- Closes the tail of a spindle motor, carries the brush holder, and gives spent air and the brush leads their way out.
- Datum: motor housing's rear face, y rearward; x across and z up from the shaft. The housing is a 75 mm round with flats at x ±32, z +33.5 and -22.5.
- Housing: 37 mm bore; M3 threads 6 deep at (0, 29.5), (±28, 0), (±15, -18.5). Four bolt heads, 7 across and 4 high, stand on its face at (±27.5, ±17.5).
- Brush holder: 21.9 mm body along the shaft; 36 mm flange seated at y = 18, with M3 screws at x ±14.
- On top: an R1/4 air fitting, 14 mm body, and an M12 x 1 socket, 15 mm hexagon.
- Two 1 mm leads run from below the holder to the socket.
- The motor's 220 V leads run inside the housing, just ahead of the cap. The housing is earthed; the cap has no earth lead of its own.
- Damp surroundings; no pressure beyond spent air. Make 300 yearly.

Nothing here carries bearing load or supply pressure, so aluminium is enough. It is milled from block in three set-ups and anodised black against the damp. Anodising insulates, though: if it also covered the screw seats, nothing would surely earth the cap when a motor lead chafes through. So the five 6.2 mm seats of the cap's own screws are masked from the anodising and given a conductive chromate coat, and the screws bond the cap to the earthed housing.

A 36.94 mm spigot, 2 mm long, centres the cap and with it the brush holder. Behind the spigot a 33 mm room, 12 mm deep, leaves a ring about 5.5 mm wide round the holder for the leads and the leaving air. The last 6 mm narrows to 22 mm to guide the holder, and takes its screws.

Both top ports sit at y = 9, halfway along, where the 13.2 mm pipe thread keeps 2.4 mm of metal to either face. At x = -10 and +10 their bodies clear each other, and both open into the room.

Pockets 4.5 mm deep cover the housing's bolt heads. The cap's own five screws sink 3 mm; 20 mm screws then reach 5 mm into the housing.

The part in CadQuery (millimetres):

```python
"""Rear cap."""

from math import radians, tan
import cadquery as cq

FRONT = (0, -1, 0)
DOWN = (0, 0, -1)
SIDES = (-1, 1)
EDGE = 0.3
MOUTH = 0.25
SLIP = 0.03
POINT_ANGLE = 118
THREADS = {  # major diameter, pitch, tap drill; R: ISO 7 pipe threads, parallel in the port
    "M3": (3, 0.5, 2.5), "M12x1": (12, 1, 11), "R1/4": (13.16, 1.337, 11.5),
}
AIR_PORT_L = 11
M3_CLEAR = 3.4
M3_BORE = 6.2
M4_BORE = 7.5
BODY_D, BODY_W, BODY_H, AXIS_H = 75, 64, 56.5, 22.5
PAD_Z = BODY_H - AXIS_H
PAD_H = 0.5
TOP_Z = PAD_Z - PAD_H
REAR_CAP_L = 18
HEAD_DEPTH = 3
CAVITY_D = 37
TIE_BOLTS = [(x * 27.5, z * 17.5) for x in SIDES for z in SIDES]
CAP_PORT_X, CAP_PORT_Y, CAP_PORT_FLOOR_Z = 10, 9, 6
CAP_SPIGOT_L = 2
CAP_ROOM_D = 33
CAP_ROOM_L = 12
CAP_SCREWS = [(0, 29.5), (-28, 0), (28, 0), (-15, -18.5), (15, -18.5)]  # they earth the cap: their seats are chromated, not anodised
HOLDER_D = 22
HOLDER_SCREW_X = 14
CAP_SPIGOT_D = CAVITY_D - 2 * SLIP


def turned(points):
    """A solid turned about the Y axis from (radius, station) points."""
    return cq.Workplane("XY").polyline(points).close().revolve(360, (0, 0, 0), (0, 1, 0))


def tapped(at, along, thread, length, depth=None):
    """The cutter for a tapped hole: chamfered mouth, thread, tap drill and its point."""
    d, pitch, drill_d = THREADS[thread]
    depth = depth or length + 2 * pitch
    big, r = d / 2, drill_d / 2
    # local y runs down the hole
    plane = cq.Plane(origin=at, xDir=(1, 0, 0), normal=cq.Vector(1, 0, 0).cross(cq.Vector(*along)))
    return (
        cq.Workplane(plane)
        .polyline([
            (0, 0), (big + MOUTH, 0), (big, MOUTH), (big, length),
            (r, length), (r, depth), (0, depth + r / tan(radians(POINT_ANGLE / 2))),
        ])
        .close()
        .revolve(360, (0, 0, 0), (0, 1, 0))
    )


block = (
    cq.Workplane("XY")
    .box(BODY_W, REAR_CAP_L, AXIS_H + TOP_Z, centered=(True, False, False))
    .translate((0, 0, -AXIS_H))
)
cap = (
    cq.Workplane("XZ")
    .circle(BODY_D / 2)
    .extrude(-REAR_CAP_L)
    .intersect(block)
    .faces("<Y or >Y")
    .edges()
    .chamfer(EDGE)
)

spigot_r = CAP_SPIGOT_D / 2
cap = cap.union(turned([
    (0, -CAP_SPIGOT_L), (spigot_r - EDGE, -CAP_SPIGOT_L), (spigot_r, -CAP_SPIGOT_L + EDGE),
    (spigot_r, CAP_SPIGOT_L), (0, CAP_SPIGOT_L),
]))

room_r, holder_r = CAP_ROOM_D / 2, HOLDER_D / 2
cap = cap.cut(turned([
    (0, -CAP_SPIGOT_L), (room_r + EDGE, -CAP_SPIGOT_L), (room_r, -CAP_SPIGOT_L + EDGE),
    (room_r, CAP_ROOM_L), (holder_r + EDGE, CAP_ROOM_L), (holder_r, CAP_ROOM_L + EDGE),
    (holder_r, REAR_CAP_L - EDGE), (holder_r + EDGE, REAR_CAP_L), (0, REAR_CAP_L),
]))

# tie bolt heads from the front, cap screws from the rear
cap = cap.copyWorkplane(cq.Workplane("XZ")).pushPoints(TIE_BOLTS).hole(M4_BORE, 4.5)
cap = (
    cap.copyWorkplane(cq.Workplane("ZX", origin=(0, REAR_CAP_L, 0)))
    .pushPoints([(z, x) for x, z in CAP_SCREWS])
    .cboreHole(M3_CLEAR, M3_BORE, HEAD_DEPTH)
)

for side in SIDES:
    cap = cap.cut(tapped((side * HOLDER_SCREW_X, REAR_CAP_L, 0), FRONT, "M3", 7))
cap = cap.cut(tapped((-CAP_PORT_X, CAP_PORT_Y, TOP_Z), DOWN, "R1/4", AIR_PORT_L, TOP_Z - CAP_PORT_FLOOR_Z))
cap = cap.cut(tapped((CAP_PORT_X, CAP_PORT_Y, TOP_Z), DOWN, "M12x1", 9, TOP_Z - CAP_PORT_FLOOR_Z))

result = cap
```
